- Purpose: one of two cheeks that take a lift cylinder's rod eye under a tipping table.
- Datum: the cylinder pin's axis. The pin is 35 mm, ground to 34.95.
- Rod eye: 40 mm wide, 70 mm across; it needs 1 mm free on each side.
- Table joist: flat underside 53 mm above the axis, running fore and aft. It is a 100 mm square tube, flat for 42.5 mm either side of its middle, where the rod eye is centred.
- Load: 25 kN per cylinder at the start of a lift, shared by two cheeks. It pushes rearward, 14° to 22° upward from the joist's length.
- Wet, with slurry.
- 480 a year, four to a table.

With 42 mm between the cheeks and a flat that ends 42.5 mm from the middle, a 20 mm plate is about the thickest that still stands on the flat: its outer face lies at 41. There it is also close to the joist's side walls, which take the load better than the middle of the face.

It is laser-cut S235. The pin hole is bored to 35.3, slightly loose, so that a pair can be welded on a mandrel and needs no boring on the finished table. Pressure on the pin is 12.5 kN / (35 x 20) = 18 MPa.

The thrust runs mostly along the joist, so the root reaches 110 mm rearward of the pin and 50 forward. Those 160 mm spread the force along the tube's thin wall. The round end has a radius of 40.

CAD program (CadQuery, mm):

```python
"""Table lug."""

import math
import cadquery as cq

LEAD_IN = 0.5
TABLE_LOW = 350
EAR_T = 20
LIFT_EYE = (1222, 297)
LIFT_PIN = 35
LIFT_LUG_R = 40
LIFT_LUG_BORE = LIFT_PIN + 0.3


def lead_in(piece, diameter):
    """Chamfers the mouths of the bore of that diameter, in the piece's top and bottom faces."""
    return (
        piece.faces("<Z or >Z")
        .edges("%CIRCLE")
        .filter(lambda edge: math.isclose(2 * edge.radius(), diameter))
        .chamfer(LEAD_IN)
    )


def eye_lug(radius, hole, thickness, *root):
    """A plate with a round end about its pin, drawn out to the points of its root."""
    tangents = []
    for (u, v), sense in ((root[-1], 1), (root[0], -1)):
        angle = math.atan2(v, u) + sense * math.acos(radius / math.hypot(u, v))
        tangents.append((radius * math.cos(angle), radius * math.sin(angle)))
    lug = (
        cq.Workplane("XY")
        .polyline([*root, tangents[0]])
        .threePointArc((0, -radius), tangents[1])
        .close()
        .extrude(thickness)
        .faces(">Z")
        .workplane(origin=(0, 0, thickness))
        .hole(hole)
    )
    return lead_in(lug, hole)


def make_table_lug():
    return eye_lug(LIFT_LUG_R, LIFT_LUG_BORE, EAR_T, (110, TABLE_LOW - LIFT_EYE[1]), (-50, TABLE_LOW - LIFT_EYE[1]))


result = make_table_lug()
```
